Design the part that keeps a reducer's orbiting disc and its roller cage in place along a crankshaft.

- It is clamped in a 2 mm space between the end of an eccentric and the inner ring of a tapered bearing, on a 20.02 mm journal, and turns with the shaft at 600 rpm.
- Beside it runs a hardened disc with a 40 mm bore, chamfered 0.5 mm, whose centre lies 1.6 mm off the shaft's axis. The disc slides against it lightly, as does the cage of the rollers in that bore.
- Grease must still reach those rollers from outside.
- The side loads are small, but the part must not wear over 6,000 hours.
- Two per shaft and three shafts a unit: 60,000 a year.

Its outer diameter has to do two opposite things. At 42 mm the washer overlaps the disc's flat face by 2.1 mm on the side where the bore lies closest to the shaft, which guides the disc. On the far side the bore reaches 21.6 mm from the axis and the washer only 21. With the bore's chamfer, a crescent of up to 0.8 mm stays open for grease. The crescent keeps its place on the shaft as the crank turns.

The bore of 20.2 slips over the journal; clamping holds the washer, so it needs no press. The 2 mm thickness fills the space given.

It is blanked from C45 strip, the cheap way to 60,000 flat rings. It is then hardened to 55 HRC against the sliding disc and cage, and ground on both faces so that it clamps square.

CAD program (build123d, mm):

```python
"""Crank washer."""

from build123d import *

WASHER_BORE, WASHER_D, WASHER_T = 20.2, 42, 2  # guides disc and cage, and leaves the grease a way to the rollers
bore = WASHER_BORE
d = WASHER_D
thickness = WASHER_T

with BuildPart() as ring:
    with BuildSketch():
        Circle(d / 2)
        Circle(bore / 2, mode=Mode.SUBTRACT)
    extrude(amount=thickness)

result = ring.part
```
